- Job: seat the locating front ball bearing of a servo motor in its cast aluminium housing, and keep the seat true when hot.
- Datum: the motor's mounting face; distances run backward along the shaft.
- Bearing: 80 mm outside, 18 wide, from 12 to 30. It enters from the front and must have no end play. Its inner ring, 52 outside, turns.
- A bevelled circlip, 2.5 thick with a 15° bevel, holds the bearing's front. Its groove has an 85 mm floor.
- Housing: bore 90 to a step at 13, then 86.5 (−0.022/0) to 33.
- A seal carrier fills the 90 bore as far back as 5.
- Loads: 2750 N radial, 590 N backward, 735 N forward.
- Temperature: 85 °C.
- Quantity: 10,000 a year.

At 85 °C the aluminium bore outgrows steel by about 86.5 × 9.5 × 10⁻⁶ × 65 = 0.053 mm. The bush is therefore C45, turned from tube to 86.6 (0/+0.022) and shrunk in. The grip of 0.100 to 0.144 leaves at least 0.047 when hot.

A collar 89.7 across, from 5 to 13, rests on the housing's step and takes the backward thrust directly. Forward pull is left to the grip, which is to be tested.

The bearing sits against a lip at 30, open to 71 mm, well clear of the inner ring. In front, the groove has a 15° wall, so that the circlip wedges the bearing home. The groove runs 0.3 under the bearing, so the clip meets the ring and not the groove's rear wall. It lies inside the collar, where 2.35 mm of steel remains outside its floor.

Shrinking closes the bore unevenly, so seat, lip and groove are finished in the housing.

The part in CadQuery (millimetres):

```python
"""Front bush."""

from math import radians, tan
import cadquery as cq

PILOT_H = 3
LEAD_IN = 0.5
FRONT_BEARING = (40, 80, 18, 52)  # 6208
FRONT_BEARING_Z = 12
BORE_CLIP = (85, 2, 2.5)  # size 80: diameter and width of the groove's floor, thickness of the clip
CLIP_BEVEL = 15
CLIP_RELIEF = 0.3
FRONT_HUB_END = 33
FRONT_SEAT_END = FRONT_BEARING_Z + FRONT_BEARING[2]
FRONT_BUSH_OD, FRONT_BUSH_GRIP = 86.5, 0.1  # the least grip, which still holds when the hub is hot
FRONT_SEAT_D = FRONT_BEARING[1]  # JS7; the bore is sized last, after the bush is shrunk in
BUSH_COLLAR_D, BUSH_COLLAR_END, BUSH_LIP_D = 89.7, 13, 71
CARRIER_T = 8
SEAL_END = CARRIER_T - PILOT_H


def slope(length, angle):
    return length * tan(radians(angle))


def clip_wall(clip, r):
    """Where the bevelled front wall of a circlip's groove lies, r from the axis."""
    floor_d, floor_w, _ = clip
    return FRONT_BEARING_Z + CLIP_RELIEF - floor_w - slope(abs(r - floor_d / 2), CLIP_BEVEL)


def clip_groove(clip, r):
    """The corners of that groove in a seat of radius r, from the front."""
    floor, rear = clip[0] / 2, FRONT_BEARING_Z + CLIP_RELIEF
    return [(r, clip_wall(clip, r)), (floor, clip_wall(clip, floor)), (floor, rear), (r, rear)]


# Shrunk-in steel seat of the locating bearing, with its shoulder and the circlip's groove; its collar takes the thrust
seat, outside, collar, lip, c = FRONT_SEAT_D / 2, (FRONT_BUSH_OD + FRONT_BUSH_GRIP) / 2, BUSH_COLLAR_D / 2, BUSH_LIP_D / 2, LEAD_IN
result = (
    cq.Workplane("XZ")
    .polyline([
        (seat + c, SEAL_END), (collar - c, SEAL_END), (collar, SEAL_END + c), (collar, BUSH_COLLAR_END),
        (outside, BUSH_COLLAR_END), (outside, FRONT_HUB_END - c), (outside - c, FRONT_HUB_END),
        (lip, FRONT_HUB_END), (lip, FRONT_SEAT_END), (seat, FRONT_SEAT_END),
        *clip_groove(BORE_CLIP, seat)[::-1], (seat, SEAL_END + c),
    ])
    .close()
    .revolve(360, (0, 0, 0), (0, 1, 0))
)
```
